For crane lifts, four M12 eye bolts screw into the top of the charging column. Please design what they screw into.

Heights are from the roof's underside. The roof is 2 mm stainless 304 with a 13 mm hole over each lifting point. Below it runs a channel of the same steel, whose 3 mm web lies 22 to 25 mm down and has a 30.2 mm hole on the same axis. The pull should pass into both. The front door's opening begins 33 mm down, so end above that.

The eye bolt's thread reaches 20.5 mm below the roof's top. Between lifts a set screw M12 x 16 closes the hole. Live 400 V equipment stands underneath, and water that gets past that screw must go no further.

The column weighs 345 kg. If only two diagonal bolts carry, each pulls 345 x 9.81 / 2 = 1,690 N. It stays outdoors for life. 4,000 a year.

Water is as much a concern here as strength, so the thread is blind. The boss is turned from stainless 304 bar, which welds to the roof and channel of the same steel. Water also comes down beside the screw, through the roof's 13 mm hole, so the weld to the roof must run unbroken round the boss. It is made before the channel goes on and hides it.

It is 30 mm across and 32 long. It passes through the channel's 30.2 hole and stands 7 mm out below, which leaves room for a weld round it, and it ends 1 mm above the door opening's edge. A 2 mm chamfer at the lower end leads it into the hole.

The M12 thread is 21 deep. The eye bolt uses 20.5 - 2 = 18.5 of that, so it seats before the thread runs out. The drill goes to 25 mm, and its point to about 28, so nearly 4 mm of solid steel close the bottom.

At 1,690 N an M12 thread with 84 mm² of stress area sees 1,690 / 84 = 20 N/mm². Round it, 9 mm of wall remain. That is for an upright pull. Slings that lean 45° pull 1,690 / cos 45° = 2,390 N, partly sideways. An M12 eye bolt to DIN 580 is rated for 240 kg at that lean, and its share here is 345 / 2 = 173 kg. The slings must lean no further.

The part in CadQuery (millimetres):

```python
"""Lifting boss."""

from math import radians, tan
import cadquery as cq

TAP_DRILL = {3: 2.5, 5: 4.2, 12: 10.2}
LIFT_D, LIFT_LONG, LIFT_CHAMFER, LIFT_THREAD = 30, 32, 2, (12, 21, 25)  # M12, tapped and drilled depth


def bore(d, depth):
    """The solid to cut away for a blind hole that ends in the drill's point."""
    point = d / 2 / tan(radians(59))
    return (
        cq.Workplane("XZ")
        .polyline([(0, 0), (d / 2, 0), (d / 2, -depth), (0, -depth - point)])
        .close()
        .revolve(360, (0, 0), (0, 1))
    )


d, depth, drilled = LIFT_THREAD

result = (
    cq.Workplane("XY", origin=(0, 0, -LIFT_LONG))
    .circle(LIFT_D / 2)
    .extrude(LIFT_LONG)
    .faces("<Z")
    .edges()
    .chamfer(LIFT_CHAMFER)
    .faces(">Z")
    .workplane()
    .hole(d, depth)
    .cut(bore(TAP_DRILL[d], drilled))
)
```
